Last gear of a toy's drive: it turns the wheel axle at 94 rpm with 12 mN m, and 44 mN m when the wheels jam. It must not slip on the axle.

Its mate is an acetal pinion of 10 teeth, module 0.5, 20 degrees, shifted out by 0.25 of the module, at 11 mm centres. The ratio is 3.4 to 1. Along the axle, from the gearbox's middle plane, the pinion's teeth run from 1.3 to 5.3 mm and the case wall is at 5.5 mm. A steel collar 3.8 mm in diameter ends at 2.3 mm. Beyond it the axle has a knurled seat of 2.8 mm, up to about 5 mm. The case's floor is 9.2 mm from the axle, and another gear's 4 mm stem stands 12.1 mm from it.

Light grease, indoors. Plan for 200,000 a year.

Ratio and mate give 34 teeth of module 0.5. I shift them in by 0.25 of the module, which balances the pinion's shift and keeps the 11 mm centres. The tips are then 17.75 mm across, 0.3 mm clear of the case's floor.

The pinion is acetal, so this gear is nylon: unlike plastics wear each other less. It is moulded, with the gate in the flat face clear of the collar.

The teeth are 2.6 mm wide, from the collar at 2.3 mm to 4.9 mm, all within the pinion's length. A jam puts 44 / 8.5 = 5.2 N on them. A tooth is 0.81 mm thick at its root and 1.1 mm high, so if one takes it all at its tip, the root bears 6 x 5.2 x 1.1 / (2.6 x 0.81²), about 20 MPa. Nylon yields at some 40 MPa even when moist, so the teeth hold.

The bore is 2.78 mm on the 2.8 mm seat. That strains the hub by 0.7%, and the knurl carries the torque. A lead-in starts it squarely, and the collar stops it. A 5.4 mm hub on the far side ends 0.3 mm short of the case wall, so only this small face can rub.

The model, in build123d:

```python
"""Axle gear."""

import math
from functools import cache
from build123d import *

SKIN_DRAFT = 0.035
END_DRAFT = 0.02
RIB_DRAFT = 0.012
LINE_WIDTH, LINE_DEPTH = 0.7, 0.35
PLAY, END_PLAY, CEMENT = 0.3, 0.2, 0.05
PRESS = 0.02
LEAD_IN = 0.4
PILOT_D, CLEAR_D, BOSS_D, PILOT_DEPTH = 1.9, 2.6, 4.8, 16
WELL_D, WELL_BOSS_D, WELL_SEAT = 5.0, 7.6, 2.4
NOSE_D, NOSE = 4.4, 0.9
FLANGE, FLANGE_RISE, SOCKET_WALL = 1.6, 1.7, 1.9
RING_CORD, RING_SQUEEZE = 1.5, 0.3
RING_RIB = FLANGE + 2 * END_PLAY
STUB_END = RING_RIB + 3
MODULE, PINION_TEETH, WHEEL_TEETH, SHIFT, BACKLASH = 0.5, 10, 34, 0.25, 0.12
AXLE_SEAT_D = 2.8
GEAR_ROOM = 5.5
AXLE_GEAR_FACE = (2.3, 4.9)


def oblong(u0, u1, v0, v1, corner=0.0):
    if not corner:
        return [(u0, v0), (u1, v0), (u1, v1), (u0, v1)]
    return [(u0 + corner, v0), (u1 - corner, v0), (u1, v0 + corner), (u1, v1 - corner), (u1 - corner, v1), (u0 + corner, v1), (u0, v1 - corner), (u0, v0 + corner)]


def beside(points, gap, closed=True):
    """The points moved outward (or to the right of an open line) by gap, with mitred corners."""
    if closed and sum(a[0] * b[1] - b[0] * a[1] for a, b in zip(points, points[1:] + points[:1])) < 0:
        gap = -gap
    moved, count = [], len(points)
    for k, p in enumerate(points):
        legs = [(points[k - 1], p)] * (closed or k > 0) + [(p, points[(k + 1) % count])] * (closed or k < count - 1)
        first, last = (Vector(b[1] - a[1], a[0] - b[0]).normalized() for a, b in (legs[0], legs[-1]))
        step = (first + last) * (gap / max(1 + first.dot(last), 0.3))
        moved.append((p[0] + step.X, p[1] + step.Y))
    return moved


def strip(line):
    return beside(line, LINE_WIDTH / 2, False) + beside(line, -LINE_WIDTH / 2, False)[::-1]


def evenly(rows, count, by_height):
    """Rows at even steps, on curves that pass through the given ones and never overshoot them."""
    steps = [max(math.dist(a[:2], b[:2]), math.dist(a[2:4], b[2:4]), abs(a[4] - b[4]) * by_height) for a, b in zip(rows, rows[1:])]
    rates = [[(v - u) / h for u, v in zip(a, b)] for a, b, h in zip(rows, rows[1:], steps)]
    slopes = [rates[0], *([2 * p * q / (p + q) if p * q > 0 else 0 for p, q in zip(a, b)] for a, b in zip(rates, rates[1:])), rates[-1]]
    spaced = []
    for i in range(count):
        s, k = i * sum(steps) / (count - 1), 0
        while k < len(steps) - 1 and s > steps[k]:
            s, k = s - steps[k], k + 1
        t, h = s / steps[k], steps[k]
        spaced.append([(1 + 2 * t) * (1 - t) ** 2 * a + t * (1 - t) ** 2 * h * p + t * t * (3 - 2 * t) * b + t * t * (t - 1) * h * q
                       for a, b, p, q in zip(rows[k], rows[k + 1], slopes[k], slopes[k + 1])])
    return spaced


def grown(shape, side, grow, by_height):
    """A form's rows (u0, v0, u1, v1, height, fullness) for one side, moved out by grow, with their ends closed."""
    given, start, end = shape
    given = [(Vector(*r[:2]), Vector(*r[2:4]), r[4 if side > 0 else 5], r[6]) for r in given]
    rows = []
    for k, (a, b, height, full) in enumerate(given):
        before, after, chord = given[max(k - 1, 0)], given[min(k + 1, len(given) - 1)], (b - a).normalized()
        runs = [after[i] - before[i] for i in (0, 1)]
        reach = [grow * min(run.length / max(run.cross(chord).length, 1e-6), 1.7) for run in runs]
        rise = (after[2] - before[2]) / ((runs[0] + runs[1]) / 2).cross(chord).length
        rows.append((a - chord * reach[0], b + chord * reach[1], height + grow * min(math.hypot(1, rise), 1.7), full))
    for how in (start, end):
        a, b, height, full = rows[0]
        out = (b - a).cross(Vector(0, 0, 1)).normalized()
        out *= math.copysign(1, out.dot(a + b - rows[1][0] - rows[1][1]))
        if how:
            length, share = how
            step = max(out.dot(a + b - rows[1][0] - rows[1][1]) / 2, 1e-6)
            narrowing, sinking = (min(now - was, 0) / step / now for now, was in (((b - a).length, (rows[1][1] - rows[1][0]).length), (height, rows[1][2])))
            for f in (0.98, 0.92, 0.82, 0.7, 0.55, 0.4, 0.25, 0.1):
                far = (length + grow) * math.sqrt(1 - f * f)
                middle, half = (a + b) / 2 + out * far, (b - a) / 2 * (share + (1 - share) * f) / (1 - narrowing * far * (1 - share))
                rows.insert(0, (middle - half, middle + half, height * f / (1 - sinking * far), full))
        else:
            shift = out * (grow if how == 0 else -grow / 2)
            rows[0] = (a + shift, b + shift, height, full)
        rows.reverse()
    rows = [(a.X, a.Y, b.X, b.Y, height, full) for a, b, height, full in rows]
    return evenly(rows, 6 + len(given) + 8 * bool(start) + 8 * bool(end), by_height) if rows[0][5] else rows


FACETS = ((-1, 0), (-0.8, 0.85), (-0.55, 1), (0.8, 1), (1, 0))


@cache
def arch(full):
    """Points of a section, evenly spaced from (-1, 0) over (0, 1) to (1, 0)."""
    radius = lambda t: (abs(math.cos(t)) ** full + abs(math.sin(t)) ** full) ** (-1 / full)
    return [(-radius(t) * math.cos(t), radius(t) * math.sin(t)) for t in (math.pi * k / 20 for k in range(21))]


class Half:
    """One side of a mould's parting plane: u and v lie in the plane, and heights run along the pull."""

    def __init__(self, plane, side):
        self.plane, self.side, self.pull = plane, side, plane.z_dir * side

    def at(self, u, v, height=0.0):
        return self.plane.origin + self.plane.x_dir * u + self.plane.y_dir * v + self.pull * height

    def sections(self, shape, grow, past):
        """For each row: its middle, the way to one end, the way to the crown, and its fullness."""
        rows, frames = grown(shape, self.side, grow, bool(past)), []
        middles = [self.at((r[0] + r[2]) / 2, (r[1] + r[3]) / 2, -past) for r in rows]
        for k, (u0, v0, u1, v1, height, full) in enumerate(rows):
            half = (self.at(u1, v1) - self.at(u0, v0)) / 2
            onward = half.cross(self.pull).normalized()
            onward *= math.copysign(1, onward.dot(middles[min(k + 1, len(rows) - 1)] - middles[max(k - 1, 0)]))
            frames.append((middles[k], half, (self.pull + onward * (END_DRAFT * (1 - 2 * k / (len(rows) - 1)) * bool(past))) * (height + past), full))
        return frames

    @cache
    def body(self, shape, grow=0.0):
        """A form's solid on this side, grown all round, skinned through its sections; it reaches a little past the parting."""
        frames = self.sections(shape, grow, 0.8 - grow / 8)
        if not frames[0][3]:
            return Solid.make_loft([Wire.make_polygon([middle + half * x + up * y for x, y in FACETS]) for middle, half, up, _ in frames], ruled=True)
        grid = [[middle + half * (x * (1 - y * min(SKIN_DRAFT * up.length / half.length, 0.3))) + up * y for x, y in arch(full)] for middle, half, up, full in frames]
        skin = Face.make_surface_from_array_of_points(grid, tol=0.04, min_deg=3, max_deg=3)
        edges = skin.edges().sort_by(lambda edge: (edge.position_at(0.5) - self.plane.origin).dot(self.pull))
        chords = [Edge.make_line(edge.position_at(0), edge.position_at(1)) for edge in edges[2:]]
        return Solid(Shell([skin, *(Face(Wire(ends)) for ends in zip(edges[2:], chords)), Face(Wire([*edges[:2], *chords]))])).fix()

    @cache
    def whole(self, shape, grow=0.0):
        """A form's solid on both sides, lofted in one; for pieces that are pulled along their rows."""
        wires = []
        for here, there in zip(self.sections(shape, grow, 0), Half(self.plane, -self.side).sections(shape, grow, 0)):
            arcs = [[middle + half * (way * x) + up * y for x, y in arch(full)] for way, (middle, half, up, full) in ((1, here), (-1, there))]
            wires.append(Wire([Edge.make_spline(arc, [self.pull * (b - a).dot(self.pull) for a, b in (arc[:2], arc[-2:])], parameters=list(range(len(arc))), scale=False) for arc in arcs]))
        return Solid.make_loft(wires)

    def lumps(self, lumps, grow=0.0):
        """The bodies of a shell: each a form, or a form cut to an outline."""
        return [s for shape, outline in lumps for s in ((self.body(shape, grow) & self.block(outline, grow=grow)) if outline else self.body(shape, grow)).solids()]

    def wire(self, outline, height, grow=0.0):
        runs = [p if isinstance(p, list) else [p] for p in outline]
        corners = [p for run in runs for p in run]
        corners = [p for k, p in enumerate(corners) if p != corners[k - 1]]
        place = dict(zip(corners, (self.at(*p, height) for p in beside(corners, grow))))
        edges = []
        for run, following in zip(runs, runs[1:] + runs[:1]):
            if len(run) > 1:
                edges.append(Edge.make_spline([place[p] for p in run]))
            if run[-1] != following[0]:
                edges.append(Edge.make_line(place[run[-1]], place[following[0]]))
        return Wire(edges)

    def block(self, outline, low=-3.0, high=36.0, grow=0.0, true_at=15.0, draft=RIB_DRAFT):
        """An outline drawn along the pull, true to size at one height and narrower above it (wider, with a negative draft)."""
        return Solid.make_loft([self.wire(outline, h, grow + (true_at - h) * draft) for h in (low, high)], ruled=True)

    def pocket(self, outline, low=-3.0, high=36.0, grow=0.0, true_at=15.0):
        return self.block(outline, low, high, grow, true_at, -RIB_DRAFT)

    def rib(self, outline, low=-3.0, high=36.0):
        """A rib that stands on the inside of a shell: true to size at the parting, thicker at its root."""
        return self.pocket(outline, low, high, true_at=0)

    def post(self, u, v, d, low, high, draft=0.0):
        """A round pin or hole along the pull, d across at its low end."""
        base = Plane(self.at(u, v, low), x_dir=self.plane.x_dir * 0.8 + self.plane.y_dir * 0.6, z_dir=self.pull)
        if draft:
            return Solid.make_cone(d / 2, d / 2 + draft * (high - low), high - low, base)
        return Solid.make_cylinder(d / 2, high - low, base)

    def bore(self, u, v, d, mouth, end):
        """A straight hole for a pin or shaft, with a lead-in at its low end."""
        return self.post(u, v, d, mouth, end) + self.post(u, v, d + 2 * LEAD_IN + 0.2, mouth - 0.1, mouth + LEAD_IN, -1)

    def turned(self, profile, origin, way):
        """A profile of (radius, length) points turned about an axis that lies in the parting."""
        start, axis = self.at(*origin), (self.at(*way) - self.at(0, 0)).normalized()
        return Solid.revolve(Face(Wire.make_polygon([start + axis * s - self.pull * r for r, s in profile])), 360, Axis(start, axis))

    def rod(self, d, origin, way, start, end):
        return self.turned([(0, start), (d / 2, start), (d / 2, end), (0, end)], origin, way)

    def behind(self, height=0.0):
        """All that lies on the other side of the parting."""
        return self.block(oblong(-300, 300, -300, 300), -100, height, draft=0)

    def panels(self, shape, proud, *outlines):
        """Armour plates that stand proud of a form's skin."""
        return [s for outline in outlines for s in (self.body(shape, proud) & self.block(outline)).solids()]

    def recesses(self, shape, floor, *outlines):
        """Tools that sink outlines down to the form's skin grown by floor."""
        return [s for outline in outlines for s in (self.pocket(outline, low=0.4) - self.body(shape, floor)).solids()]

    def grooves(self, shape, level, *lines):
        """Tools for panel lines in the form's skin grown by level."""
        return self.recesses(shape, level - LINE_DEPTH, *map(strip, lines))

    def layer(self, shape, low, high, outline):
        """A cover that lies on a form's skin."""
        return (self.body(shape, high) & self.block(outline, true_at=22)) - self.lifted(self.body(shape, low))

    def lifted(self, solid):
        """What a cover is cemented to, moved off by the cement's gap."""
        return solid.translate(self.pull * CEMENT)

    def pilot(self, u, v, mouth, depth=PILOT_DEPTH):
        """The tapered hole for a tapping screw, from the height of its mouth."""
        return self.post(u, v, PILOT_D, mouth - 0.1, mouth + depth, -RIB_DRAFT)

    def screw_bosses(self, places):
        return [self.post(*p, BOSS_D, -3, 36, RIB_DRAFT) - self.pilot(*p, -NOSE) for p in places]

    def boss_noses(self, places):
        """The bosses' ends, which stand past the parting and locate the other half."""
        return [self.post(*p, NOSE_D, -NOSE, 0) - self.pilot(*p, -NOSE) for p in places]

    def well_bosses(self, places, grow=0.0):
        return [self.post(*p, WELL_BOSS_D + 2 * grow, -3 if not grow else WELL_SEAT + grow, 36, RIB_DRAFT) for p in places]

    def wells(self, places):
        """Recesses for the screws' heads, with their through holes and the seats for the noses."""
        return [self.post(*p, WELL_D, WELL_SEAT, 37, RIB_DRAFT) + self.post(*p, CLEAR_D, 0, WELL_SEAT + 1) + self.post(*p, NOSE_D + PLAY, -1, NOSE) for p in places]

    def spigot(self, r, origin, way, root):
        """A hollow swivel's outside: journal, flange and the stub for the friction ring; length 0 is the socket's inner face."""
        a, b = END_PLAY, END_PLAY + FLANGE
        return self.turned([(0, -root), (r, -root), (r, a), (r + FLANGE_RISE, a + 0.05), (r + FLANGE_RISE, b - 0.05), (r, b), (r, STUB_END - 0.4), (r - 0.4, STUB_END), (0, STUB_END)], origin, way)

    def socket_ribs(self, width, origin, way):
        """The two ribs that hold a spigot's flange between them."""
        along = Vector(*way).normalized()
        spot = lambda s, t: (origin[0] + along.X * s - along.Y * t, origin[1] + along.Y * s + along.X * t)
        return [self.rib([spot(a, -width / 2), spot(b, -width / 2), spot(b, width / 2), spot(a, width / 2)]) for a, b in ((-SOCKET_WALL, 0), (RING_RIB, STUB_END))]

    def socket_bore(self, r, origin, way, outside):
        """The bore through both ribs, with the seat that squeezes the friction ring."""
        bore, seat, floor = r + PLAY / 2, r + RING_CORD - RING_SQUEEZE, RING_RIB + RING_CORD + 0.2
        return self.turned([(0, -outside), (bore, -outside), (bore, RING_RIB - 0.5), (seat, RING_RIB - 0.5), (seat, floor), (bore, floor + 0.05), (bore, STUB_END + 0.5), (0, STUB_END + 0.5)], origin, way)


FLOOR = Half(Plane.XY, 1)
PRESSURE_ANGLE = math.radians(20)


def half_tooth(teeth, shift, r):
    """Half the angle that an involute tooth takes at radius r."""
    pitch_r, involute = MODULE * teeth / 2, lambda a: math.tan(a) - a
    thick = MODULE * (math.pi / 2 + 2 * shift * math.tan(PRESSURE_ANGLE)) - BACKLASH / 2
    return thick / (2 * pitch_r) + involute(PRESSURE_ANGLE) - involute(math.acos(min(pitch_r * math.cos(PRESSURE_ANGLE) / r, 1)))


def gear_face(teeth, height):
    """A spur gear's outline at that height, with a tooth on +x; pinions are shifted out and wheels in."""
    shift, addendum = (SHIFT, 0.9) if teeth == PINION_TEETH else (-SHIFT, 1)
    pitch_r = MODULE * teeth / 2
    root, tip = pitch_r + MODULE * (shift - 1.25), pitch_r + MODULE * (shift + addendum)
    foot = max(root, pitch_r * math.cos(PRESSURE_ANGLE))
    edges = []
    for k in range(teeth):
        spot = lambda r, way, n=k: (r * math.cos(a := 2 * math.pi * n / teeth + way * half_tooth(teeth, shift, r)), r * math.sin(a), height)
        for way in (-1, 1):
            edges.append(Edge.make_three_point_arc(spot(foot, way), spot((foot + tip) / 2, way), spot(tip, way)))
            if foot > root:
                edges.append(Edge.make_line(spot(root, way), spot(foot, way)))
        edges += [Edge.make_line(spot(tip, -1), spot(tip, 1)), Edge.make_line(spot(root, 1), spot(root, -1, k + 1))]
    return Face(Wire(edges))


def bored(d, low, high):
    return Solid.make_cylinder(d / 2, high - low, Plane.XY.offset(low))


@cache
def make_axle_gear():
    with BuildPart() as gear:
        extrude(gear_face(WHEEL_TEETH, AXLE_GEAR_FACE[0]), AXLE_GEAR_FACE[1] - AXLE_GEAR_FACE[0], dir=(0, 0, 1))
        add(bored(5.4, AXLE_GEAR_FACE[1], GEAR_ROOM - PLAY))
        add(FLOOR.bore(0, 0, AXLE_SEAT_D - PRESS, AXLE_GEAR_FACE[0] - 0.15, 9), mode=Mode.SUBTRACT)
    return gear.part


result = make_axle_gear()
```
